A race car built from preschool blocks carries a raised engine, and this block is its lower half. It covers 2 x 2 cells of a 16 mm grid and is one 16 mm brick high; from the middle of its underside, four studs of the deck enter at x ±8, y ±8, each 9.8 mm across and 4 mm high, and two 1 x 2 bricks plug onto the same four places on top. A child must be able to press it on and pull it off for years, and may lean on it with 100 N. Plan for 100,000 a year.

Grip comes from a fit of hundredths of a millimetre, repeated on every block, so it is moulded in ABS, which springs and keeps its polish. A two-plate mould parted at the rim is enough.

The block is a shell with 1.5 mm walls and top. Under 100 N its walls, about 109 mm round, carry only 0.6 MPa. Each side stands 0.1 mm inside the grid line so that neighbours don't jam, and the corners are round about the corner studs.

Solid walls would make the fit stiff. Instead each stud is held at three places: two 1 mm ribs on the walls and one tube in the middle, about 13 mm across. Their seats are 9.76 mm, 0.04 mm under the stud, with a lead-in. The studs on top are hollow and taper slightly above 2.8 mm, which helps a child find the start.

The part in CadQuery (millimetres):

```python
"""Engine brick."""

from math import radians, tan
import cadquery as cq

PITCH = 16
BRICK = PITCH
PLAY = 0.1  # each side of a block stands this far inside its grid line
WALL = 1.5
DRAFT = 0.5
SLOPE = tan(radians(DRAFT))
PIN_SLOPE = tan(radians(0.8))  # draft of bosses, tubes and core pins
EDGE = 0.7
INSIDE_R = 0.5  # between wall and top
STUD_D = 9.8
STUD_BORE = 8
STUD_H = 4
STUD_HOLE = 4.2  # through the floor of each stud of a brick or plate
STUD_LAND = 2.8  # parallel up to here, then a lead-in
GRIP = 0.04  # a stud is this much wider than its seat; block moulds are tuned to 0.02 in trials
SEAT_H = 4.1
RIB = 1.0
RIB_LIFT = 0.3  # ribs and tubes end above the rim
RIB_TRIM = 0.15  # depth of the stud's seat in a rib or tube


def plan(inset=0):
    """Outline of a block, with corners round about the corner studs."""
    radius = PITCH / 2 - PLAY - inset
    side = PITCH + 2 * radius
    return cq.Sketch().rect(side, side).vertices().fillet(radius)


def turned(points):
    """A solid of revolution about Z, from (radius, height) points."""
    return cq.Workplane("XZ").polyline(points).close().revolve(360, (0, 0, 0), (0, 1, 0))


def on_cells(shape, z=0):
    """A copy of the shape in the middle of each grid cell."""
    cells = cq.Workplane("XY", origin=(0, 0, z)).rarray(PITCH, PITCH, 2, 2)
    return cells.eachpoint(lambda loc: shape.val().moved(loc))


height = BRICK
tall = height - RIB_LIFT
near = STUD_D / 2 - RIB_TRIM

root = 0.25
stud = turned([
    (STUD_BORE / 2 - 0.08, 0),
    (STUD_D / 2 + root, 0),
    (STUD_D / 2, root),
    (STUD_D / 2, STUD_LAND),
    (STUD_D / 2 - 0.05, STUD_H),
    (STUD_BORE / 2, STUD_H),
]).faces(">Z").edges().fillet(0.3)

# The room of one stud, with a lead-in.
radius = (STUD_D - GRIP) / 2
seat = turned([(0, 0), (radius + 0.35, 0), (radius, 0.7), (radius, SEAT_H), (0, SEAT_H)])

# Ribs on the walls, which hold the studs of the block below.
grow = tall * SLOPE
rib_length = PITCH / 2 - near + grow
rib_x = PITCH - rib_length / 2
ribs = (
    cq.Workplane(cq.Plane((0, 0, height), (1, 0, 0), (0, 0, -1)))
    .pushPoints([(rib_x, -PITCH / 2), (rib_x, PITCH / 2)])
    .rect(rib_length, RIB + 2 * grow)
    .extrude(tall, taper=DRAFT)
)

# Tubes between the studs of the block below, which press them against the ribs.
tube_r = PITCH / 2**0.5 - near
bore_r = tube_r - RIB - RIB_TRIM - height * PIN_SLOPE
tube = turned([
    (bore_r + (tall + 0.1) * PIN_SLOPE, RIB_LIFT),
    (tube_r, RIB_LIFT),
    (tube_r + tall * PIN_SLOPE, height),
    (bore_r + 0.1 * PIN_SLOPE, height),
])

# What the core forms in a block: its room, less ribs and tubes, with a seat for each stud.
underside = (
    cq.Workplane("XY")
    .placeSketch(plan(WALL))
    .extrude(height - WALL, taper=DRAFT)
    .faces(">Z").edges().fillet(INSIDE_R)
    .cut(tube)
)
for k in range(4):
    underside = underside.cut(ribs.rotate((0, 0, 0), (0, 0, 1), 90 * k))
underside = underside.union(on_cells(seat))

part = (
    cq.Workplane("XY")
    .placeSketch(plan())
    .extrude(height, taper=DRAFT)
    .faces(">Z").edges().fillet(EDGE)
    .cut(underside)
    .union(on_cells(stud, height))
)

holes = (
    cq.Workplane("XY", origin=(0, 0, height))
    .rarray(PITCH, PITCH, 2, 2)
    .circle(STUD_HOLE / 2)
    .extrude(-WALL)
)

result = part.cut(holes)
```
